This frame holds a round display in a robot's bow and joins the front hood to the chassis. Datum: screen centre, on the chassis's front plane; f is forward.

- Chassis: M3 threads at x ±67.5, z −46 and 5; 3 mm dowels at x ±67.5, z −3, 2.6 proud.
- Hood: seats at f 5, M3 threads on radius 66.5 at 28°, 55°, 125°, 152°. Inside radius 74; open below, where this part screens the interior.
- Display: 106 across, 3.5 thick, glass at f 18; bottom tab 20 wide to radius 55.5; electronics 60 × 60 behind. Foam gasket, 3 thick, squeezed to 2.
- Porthole ring: bears at f 18, takes 2.2 mm screws on radius 57 at 45°, 135°, 225°, 315°.
- Camera drum: needs 44 wide above z 52.5; its leads pass down behind the display.
- Arms: their shoulders turn close beside this part, from x ±74 outward.
- Load: 50 N down from the hood.
- 20 a year.

The display sits 18 mm ahead of the chassis, so the part is a 5 mm plate with a tube standing on it. It is printed in PETG on its back, with the display's seat on top where it comes out clean.

The tube is 122 mm outside. Its recess is 107 mm across and 5.5 mm deep: 3.5 for the panel and 2 for the squeezed gasket. The glass then ends flush with the rim, and the ring bears on both. A 94 mm bore passes the square electronics, which measure 85 mm across the corners.

The ring's screws come from behind through deep counterbores that leave 4 mm under the heads, so short screws do and none shows in front. The counterbores open on the print bed; their steps print as crossed bridges.

Dowels set the height, and screws only clamp. Below, the plate widens into an apron down to z −77 that screens the open front. The top is cut away for the camera drum, with a sloped channel for its leads.

The part in build123d (millimetres):

```python
"""Display cradle. The brief's datum lies at y -36 here, and f runs toward -y."""

import math
from build123d import *

RIGHT, LEFT = SIDES = (1, -1)  # the +x and the -x side; the bow is at -y
Y = Vector(0, 1, 0)
Z = Vector(0, 0, 1)
WALL, LEAD, BRIDGE = 2.4, 0.4, 0.4
KEY_PLAY, PLAY, SEAM_GAP = 0.2, 0.3, 0.5  # round a pushed-in key, round a bought part, and between two large prints
M3_CLEAR = 3.4
M2_CLEAR = 2.5
M2_HEAD_ROOM = 4.8
BOSS_D = 9
DOWEL_D = 3
HOOD_BOLT_R, HOOD_BOLT_ANGLES = 66.5, (28, 55, 125, 152)
SCREEN_Y, SCREEN_R, SCREEN_T, SCREEN_TAB = -54, 53, 3.5, 20  # 4 inch round panel, its rim
GASKET_GAP = 2
CRADLE_FRONT, CRADLE_BACK, CRADLE_HALF, CRADLE_R = -41, -36, 72, 73.5
CRADLE_CHIN, CRADLE_CHIN_R, TUBE_R, TUBE_BORE = -77, 104, 61, 47
RING_BOLT_R, RING_BOLT_ANGLES, RING_CLAMP = 57, (45, 135, 225, 315), 4
CRADLE_SCREW_Z, CRADLE_DOWEL_Z = (-46, 5), -3
POD_Z = 83.5
POD_R = 29.5
POD_HALF = 20.5
POD_GAP = 1.5
NOTCH_HALF = POD_HALF + POD_GAP
POD_EXIT = (14, 7)
YOKE_X = 74
PLATE_IN = -11
PLATE_OUT = -2
PLATE_MID = (PLATE_IN + PLATE_OUT) / 2


def block(x, y, z, mode=Mode.ADD):
    """A box between the limits given on each axis."""
    with Locations((min(x), min(y), min(z))):
        Box(*(max(span) - min(span) for span in (x, y, z)), align=Align.MIN, mode=mode)


def both(half):
    return -half, half


def polar(radius, angle):
    return radius * math.cos(math.radians(angle)), radius * math.sin(math.radians(angle))


def seat(at, out):
    """The place of a screw, insert or ring whose +z points that way."""
    return Plane(at, z_dir=out).location


def rod(at, along, d, length, mode=Mode.ADD):
    with Locations(seat(at, along)):
        Cylinder(d / 2, length, align=(Align.CENTER, Align.CENTER, Align.MIN), mode=mode)


def hole(at, along, d, depth, lead=0):
    """A hole from its mouth inward, with a lead-in or countersink of that depth."""
    rod(at, along, d, depth, Mode.SUBTRACT)
    if lead:
        with Locations(seat(at, along)):
            Cone(d / 2 + lead, d / 2, lead, align=(Align.CENTER, Align.CENTER, Align.MIN), mode=Mode.SUBTRACT)


def bridged_counterbore(at, along, head_d, depth, d, length):
    """A screw's hole that opens on the bed: its step prints as two crossed bridges."""
    hole(at, along, head_d, depth)
    hole(at, along, d, length)
    with Locations(seat(Vector(at) + along * depth, along)):
        block(both((head_d + PLAY) / 2), both((d + PLAY / 2) / 2), (0, BRIDGE), Mode.SUBTRACT)
        block(both((d + PLAY / 2) / 2), both((d + PLAY / 2) / 2), (0, 2 * BRIDGE), Mode.SUBTRACT)


def symmetric(points):
    """An outline that is closed by its mirror image."""
    return [*points, *((-x, y) for x, y in reversed(points))]


HOOD_SCREWS = [polar(HOOD_BOLT_R, angle) for angle in HOOD_BOLT_ANGLES]
RING_SCREWS = [polar(RING_BOLT_R, angle) for angle in RING_BOLT_ANGLES]
CRADLE_SCREWS = [(s * (YOKE_X + PLATE_MID), z) for s in SIDES for z in CRADLE_SCREW_Z]
CRADLE_DOWELS = [(s * (YOKE_X + PLATE_MID), CRADLE_DOWEL_Z) for s in SIDES]
FAR = 150  # a cut that runs out of the hull


def pod_way():
    block(both(NOTCH_HALF), both(FAR), (POD_Z - POD_R - POD_GAP, FAR), Mode.SUBTRACT)


shelf = SCREEN_Y + SCREEN_T + GASKET_GAP
with BuildPart() as cradle:
    with BuildSketch(Plane.XZ.offset(-CRADLE_BACK)):
        with Locations((0, CRADLE_CHIN + CRADLE_CHIN_R)):
            Circle(CRADLE_CHIN_R)
        with Locations((0, CRADLE_SCREW_Z[1] + BOSS_D - FAR / 2)):
            Rectangle(2 * CRADLE_HALF, FAR, mode=Mode.INTERSECT)
        Circle(CRADLE_R)
        Rectangle(2 * CRADLE_HALF, 2 * FAR, mode=Mode.INTERSECT)
    extrude(amount=CRADLE_BACK - CRADLE_FRONT)
    rod((0, CRADLE_FRONT, 0), -Y, 2 * TUBE_R, CRADLE_FRONT - SCREEN_Y)
    hole((0, SCREEN_Y, 0), Y, 2 * TUBE_BORE, CRADLE_BACK - SCREEN_Y)
    hole((0, SCREEN_Y, 0), Y, 2 * (SCREEN_R + SEAM_GAP), shelf - SCREEN_Y, LEAD)
    block(both(SCREEN_TAB / 2 + SEAM_GAP), (SCREEN_Y, shelf), (-SCREEN_R - 3.5, 0), Mode.SUBTRACT)
    pod_way()
    block(both(NOTCH_HALF - 5), (SCREEN_Y, shelf), (0, FAR), Mode.SUBTRACT)
    with BuildSketch():  # way for the pod's leads, its roof sloped for printing
        Polygon(*symmetric([(POD_EXIT[0] / 2 + 3, CRADLE_BACK), (POD_EXIT[0] / 2 + 3, shelf + WALL + 6), (POD_EXIT[0] / 2 - 3, shelf + WALL)]), align=None)
    extrude(amount=FAR, dir=Z, mode=Mode.SUBTRACT)
    for x, z in RING_SCREWS:
        bridged_counterbore((x, CRADLE_BACK, z), -Y, M2_HEAD_ROOM, CRADLE_BACK - SCREEN_Y - RING_CLAMP, M2_CLEAR, CRADLE_BACK - SCREEN_Y)
    for x, z in HOOD_SCREWS + CRADLE_SCREWS:
        hole((x, CRADLE_FRONT, z), Y, M3_CLEAR, CRADLE_BACK - CRADLE_FRONT)
    for x, z in CRADLE_DOWELS:
        hole((x, CRADLE_BACK, z), -Y, DOWEL_D + KEY_PLAY, CRADLE_BACK - CRADLE_FRONT, LEAD)

result = cradle.part
```
